This plate closes the aft end of a small lunar satellite and ties its frame together. Measured from the craft's axis and the plate's outer face, four 10 mm square rails stand in the corners on a 226.3 mm square, and the plate must stay 0.5 mm inside that. Each side carries a wing, hinged at 0 and ±82 mm on a line 3.5 mm outside the edge, which lands on its stop with 6 Nm. Each side also takes a truss, seated 108.65 mm from the axis, with M4 screws 24 mm in at +50 and -75, and a door post at 50 along and 106.5 out. A tank's 14 mm stud comes through the middle, up to 1.75 mm off centre, and pushes sideways with 925 N at launch through a ring clamped inside by four M4 screws on a 16 mm radius. Four thrusters at ±22, ±60 need 6.5 mm ports. Inside hang three reaction wheels and a radio on two M3 screws each, a valve board on four M2.5 screws, a harness junction on each side, and a star tracker that looks out through a 16 mm bore at -72, -22. Each wing's lead comes in through a 6.5 mm hole, 30 along and 97 out. An antenna at -72, 22, a sun sensor at 55, -85 and a safety switch at 16, 86 need M8 x 0.75 threads, and a service socket at -18, 86 a 9 mm hole. Two plates are needed a year.

Two a year means milling from 6061-T6 plate. The outer face is cut flat first, with its holes and hinge threads, and the plate then lies on it for the inside. Last it stands on each edge in turn, for the sixteen threads that trusses and rails need in its sides.

A full-thickness plate would be dead weight, so the web is 3 mm. A rim 14 deep and 11.65 wide takes the threads for rails and hinges. Four ribs, 5 wide and 7 deep overall, run from the rim to 24 mm from the axis and leave the middle free for the tank's ring.

The trusses' screws lie deeper than the rim, so eight lugs, 12 wide, reach 30 mm in. One on each side stands under the door post, which leads the door's load into the truss.

The middle hole is 14 + 2 x 1.75 = 17.5 mm, and the ring's four screw holes are 7.5 for the same float. The corners are notched for the rails, with 4.5 mm reliefs that let the rail's edge in.

The model, in build123d:

```python
"""Deck. Its outer face lies at z = 0 and its inside toward -z. On each of the four sides, u runs across the side and r points out of it."""

import math
from dataclasses import dataclass
from build123d import *

SECTION = 226.3
HALF = SECTION / 2
RAIL = 10  # CubeSat rail: 8.5 wide or more, edges R1
SET_BACK, HEAD_SUNK = 0.5, 0.3  # only the rails run in the dispenser: plates, trusses, feet and screw heads lie under their faces
SKIN = HALF - SET_BACK
RAIL_IN = HALF - RAIL
RAIL_AT = HALF - RAIL / 2
RELIEF_D, RELIEF_AT = 4.5, RAIL_IN + 1.5  # lets the rail's edge into its notch
WEB = 3
POCKET_R = 6.5
LEAD_HOLE = 6.5  # a plug passes its bush
MID_X = -222
MID_FLANGE = 8
RIM_IN = 101
DECK_RIM, DECK_LUG, DECK_LUG_W = 14, 30, 12
DECK_RIB_W, DECK_RIB_T, DECK_RIB_FROM = 5, 7, 24
WING_LEAD_AT = (30, 97)
DOOR_POST_AT = (50, 106.5)
DECK_SUN_AT = (55, -85)
DECK_ANTENNA_AT = (-72, 22)
DECK_SOCKET_AT, SAFETY_AT = (-18, 86), (16, 86)  # in reach at the dispenser's open door
STUD = 8
STUD_PITCH = 0.75
RAIL_SCREWS_U = [-329, MID_X + MID_FLANGE / 2, -10]  # stations of the screws that point along -u
RAIL_SCREWS_R = [-337, -5]  # and of those that point along -r
TRUSS_T = 4
TRUSS_R = SKIN - TRUSS_T
LUG_X, LUG_U = -24, (50, -75)
SOCKET_PITCH = 14
SOCKET_HOLE = 9
JUNCTION_PITCH = (6.5, 7)
JUNCTION_HOLES = [(2 * s * JUNCTION_PITCH[0], JUNCTION_PITCH[1] / 2) for s in (1, -1)]
DECK_JUNCTION_AT = (-6, 101)
HINGE_OUT = 3.5
HINGE_R = SKIN + HINGE_OUT
HINGE_U = (-82, 0, 82)
BRACKET_SCREW = (6.2, -11)
BOSS_PILOT = 14
BOSS_RING_SCREW_R = 16
BOSS_FLOAT = 1.75
THRUSTER_Y = 22
THRUSTER_Z = 60
THRUSTER_SCREW = 9
THRUSTERS = [(-THRUSTER_Y, THRUSTER_Z), (THRUSTER_Y, THRUSTER_Z), (THRUSTER_Y, -THRUSTER_Z), (-THRUSTER_Y, -THRUSTER_Z)]
PREHEAT_AT, PREHEAT_HOLE = (35, 50), 3.5  # for the leads of the catalyst heaters
PREHEAT_HOLES = [(math.copysign(PREHEAT_AT[0], y), math.copysign(PREHEAT_AT[1], z)) for y, z in THRUSTERS]
VALVE_SEAT = 6.5
VALVE_BOARD_AT = (73, 18)
VALVE_BOARD_BOSS = (7, 8)
VALVE_BOARD_HOLES = [(sy * 11, sz * 38) for sy in (1, -1) for sz in (1, -1)]
VALVE_BOARD_SCREWS = [(VALVE_BOARD_AT[0] + y, VALVE_BOARD_AT[1] + z) for y, z in VALVE_BOARD_HOLES]
TRACKER_AT = (-72, -22)  # on the deck, the star tracker looks away from the Moon
TRACKER_BORE = 16
BAFFLE_SCREW_R = 17
WHEEL_BASE_T = 7
WHEEL_LYING, WHEEL_STANDING = 72.4, (66, 100.5)
WHEEL_FOOT_SCREW = 20
WHEEL_EDGE_SCREW = 14
PITCH = {2: 0.4, 2.5: 0.45, 3: 0.5, 4: 0.7, 5: 0.8, 6: 1}
CLEARANCE = {2: 2.4, 2.5: 2.9, 3: 3.4, 4: 4.5}
UP, DOWN = (0, 0, 1), (0, 0, -1)
LOW = (Align.CENTER, Align.CENTER, Align.MIN)
HIGH = (Align.CENTER, Align.CENTER, Align.MAX)


@dataclass(frozen=True)
class Holes:
    """Equal holes. places: (mouth, direction) of each; d and depth are the drill's, or the reamer's."""

    places: list
    d: float
    depth: float
    blind: bool = False
    tap: float = 0
    pitch: float = 0
    thread: float = 0
    sink: float = 0
    seat: tuple = ()
    ream: bool = False


def on_face(z, along, points):
    return [((x, y, z), along) for x, y in points]


def ring_of(radius, count, start=0):
    return [(radius * math.cos(a), radius * math.sin(a)) for a in (math.radians(start + 360 * k / count) for k in range(count))]


def fourfold(places):
    """The places on one side of a bulkhead, turned onto all four."""
    return [(tuple(Vector(at).rotate(Axis.Z, 90 * k)), tuple(Vector(way).rotate(Axis.Z, 90 * k))) for k in range(4) for at, way in places]


def clearance(places, m, depth, **more):
    return Holes(places, CLEARANCE[m], depth, **more)


def tapped_through(places, m, depth, pitch=None):
    pitch = pitch or PITCH[m]
    return Holes(places, m - pitch, depth, tap=m, pitch=pitch, thread=depth)


def tapped_blind(places, m, grip, depth=None):
    """The thread runs two pitches past the screw's tip, and the drill two more."""
    return Holes(places, m - PITCH[m], depth or grip + 4 * PITCH[m], True, m, PITCH[m], grip + 2 * PITCH[m])


def drill(*sets):
    """Cuts sets of holes into the part that is being built."""
    for holes in sets:
        r = holes.d / 2
        with Locations(*[Plane(origin=at, z_dir=way) for at, way in holes.places]):
            Cylinder(r, holes.depth, align=LOW, mode=Mode.SUBTRACT)
            if holes.blind:
                with Locations((0, 0, holes.depth)):
                    Cone(r, 0, r / math.tan(math.radians(59)), align=LOW, mode=Mode.SUBTRACT)
            if holes.tap:
                Cylinder(holes.tap / 2, holes.thread, align=LOW, mode=Mode.SUBTRACT)
            if holes.sink:
                Cone(holes.sink / 2, r, holes.sink / 2 - r, align=LOW, mode=Mode.SUBTRACT)
            if holes.seat:
                Cylinder(holes.seat[0] / 2, holes.seat[1], align=LOW, mode=Mode.SUBTRACT)


def rail_threads(face_x, x_from, x_to):
    """Threads in the corner notches of the bulkhead that lies between two stations."""
    across = [((RAIL_IN, RAIL_AT, x - face_x), (-1, 0, 0)) for x in RAIL_SCREWS_U if x_from < x < x_to]
    inward = [((RAIL_AT, RAIL_IN, x - face_x), (0, -1, 0)) for x in RAIL_SCREWS_R if x_from < x < x_to]
    return tapped_blind(fourfold(across + inward), 3, 6 + HEAD_SUNK)


def notch_reliefs(z, along, depth):
    return Holes(fourfold(on_face(z, along, [(RELIEF_AT, RELIEF_AT)])), RELIEF_D, depth)


def notched_square(half):
    """A bulkhead's outline, with a notch for each rail."""
    with BuildSketch() as outline:
        Rectangle(2 * half, 2 * half)
        with GridLocations(2 * RAIL_AT, 2 * RAIL_AT, 2, 2):
            Rectangle(RAIL, RAIL, mode=Mode.SUBTRACT)
    return outline.sketch


def junction_screws(at):
    return [(at[0] + u, at[1] + r) for u, r in JUNCTION_HOLES]


def quarter(k, u, r):
    """A place on side k, in a bulkhead's coordinates."""
    return tuple(Vector(u, r).rotate(Axis.Z, 90 * k))[:2]


STANDING_SIDES, LYING_SIDE, RADIO_SIDE = (3, 0), 2, 1
DECK_SCREWS = [quarter(k, WHEEL_LYING, WHEEL_LYING + s * WHEEL_FOOT_SCREW) for k in (LYING_SIDE, RADIO_SIDE) for s in (1, -1)]
DECK_SCREWS += [quarter(k, WHEEL_STANDING[0] + s * WHEEL_EDGE_SCREW, WHEEL_STANDING[1] - WHEEL_BASE_T / 2) for k in STANDING_SIDES for s in (1, -1)]
THRUSTER_SCREWS = [(y, z + s * THRUSTER_SCREW) for y, z in THRUSTERS for s in (1, -1)]
RING_SCREWS = ring_of(BOSS_RING_SCREW_R, 4, 45)
BAFFLE_SCREWS = ring_of(BAFFLE_SCREW_R, 4, 45)
TRACKER_SCREWS = [(TRACKER_AT[0] + y, TRACKER_AT[1] + z) for y, z in BAFFLE_SCREWS]
DECK_SOCKET_SCREWS = [(DECK_SOCKET_AT[0], DECK_SOCKET_AT[1] + s * SOCKET_PITCH / 2) for s in (1, -1)]
DECK_HOLES = [
    notch_reliefs(-DECK_RIM, UP, DECK_RIM),
    Holes(on_face(0, DOWN, [(0, 0)]), BOSS_PILOT + 2 * BOSS_FLOAT, WEB),
    Holes(on_face(0, DOWN, RING_SCREWS), 4 + 2 * BOSS_FLOAT, WEB),
    Holes(fourfold(on_face(0, DOWN, [WING_LEAD_AT])), LEAD_HOLE, WEB),
    Holes(on_face(0, DOWN, [TRACKER_AT]), TRACKER_BORE, WEB),
    Holes(on_face(0, DOWN, [DECK_SOCKET_AT]), SOCKET_HOLE, WEB),
    tapped_through(on_face(0, DOWN, DECK_SOCKET_SCREWS), 2, WEB),
    clearance(on_face(0, DOWN, TRACKER_SCREWS), 2.5, WEB),
    tapped_through(on_face(0, DOWN, [DECK_SUN_AT, DECK_ANTENNA_AT, SAFETY_AT]), STUD, WEB, STUD_PITCH),
    tapped_blind(fourfold(on_face(0, DOWN, [DOOR_POST_AT])), 4, 8),
    tapped_blind(fourfold(on_face(-DECK_RIM, UP, junction_screws(DECK_JUNCTION_AT))), 2.5, 5),
    clearance(on_face(-WEB, UP, DECK_SCREWS), 3, WEB),
    Holes(on_face(-WEB, UP, THRUSTERS), VALVE_SEAT, WEB),
    Holes(on_face(-WEB, UP, PREHEAT_HOLES), PREHEAT_HOLE, WEB),
    clearance(on_face(-WEB, UP, THRUSTER_SCREWS), 2.5, WEB),
    tapped_through(on_face(0, DOWN, VALVE_BOARD_SCREWS), 2.5, VALVE_BOARD_BOSS[1]),
    tapped_blind(fourfold(on_face(0, DOWN, [(u + s * BRACKET_SCREW[0], HINGE_R + BRACKET_SCREW[1]) for u in HINGE_U for s in (1, -1)])), 2.5, 4),
    tapped_through(fourfold([((u, TRUSS_R, LUG_X), (0, -1, 0)) for u in LUG_U]), 4, TRUSS_R - RIM_IN),
    rail_threads(0, -DECK_RIM, 0),
]

with BuildPart() as deck:
    extrude(notched_square(SKIN), -DECK_RIM)
    with BuildSketch(Plane.XY.offset(-DECK_RIB_T)):
        RectangleRounded(2 * RIM_IN, 2 * RIM_IN, POCKET_R)
    extrude(amount=-DECK_RIM, mode=Mode.SUBTRACT)
    with BuildSketch(Plane.XY.offset(-WEB)) as bays:
        Rectangle(2 * RIM_IN, 2 * RIM_IN)
        with PolarLocations((HALF + DECK_RIB_FROM) / 2, 4):
            SlotOverall(HALF - DECK_RIB_FROM, DECK_RIB_W, mode=Mode.SUBTRACT)
        fillet(bays.vertices().filter_by(lambda v: max(abs(v.X), abs(v.Y)) > RIM_IN - 1), POCKET_R)
    extrude(amount=-DECK_RIM, mode=Mode.SUBTRACT)
    with BuildSketch():  # lugs for the trusses
        with PolarLocations(0, 4):
            with Locations(*[(u, (TRUSS_R + RIM_IN) / 2) for u in LUG_U]):
                Rectangle(DECK_LUG_W, TRUSS_R - RIM_IN)
    extrude(amount=-DECK_LUG)
    with Locations(*VALVE_BOARD_SCREWS):
        Cylinder(VALVE_BOARD_BOSS[0] / 2, VALVE_BOARD_BOSS[1], align=HIGH)
    drill(*DECK_HOLES)

result = deck.part
```
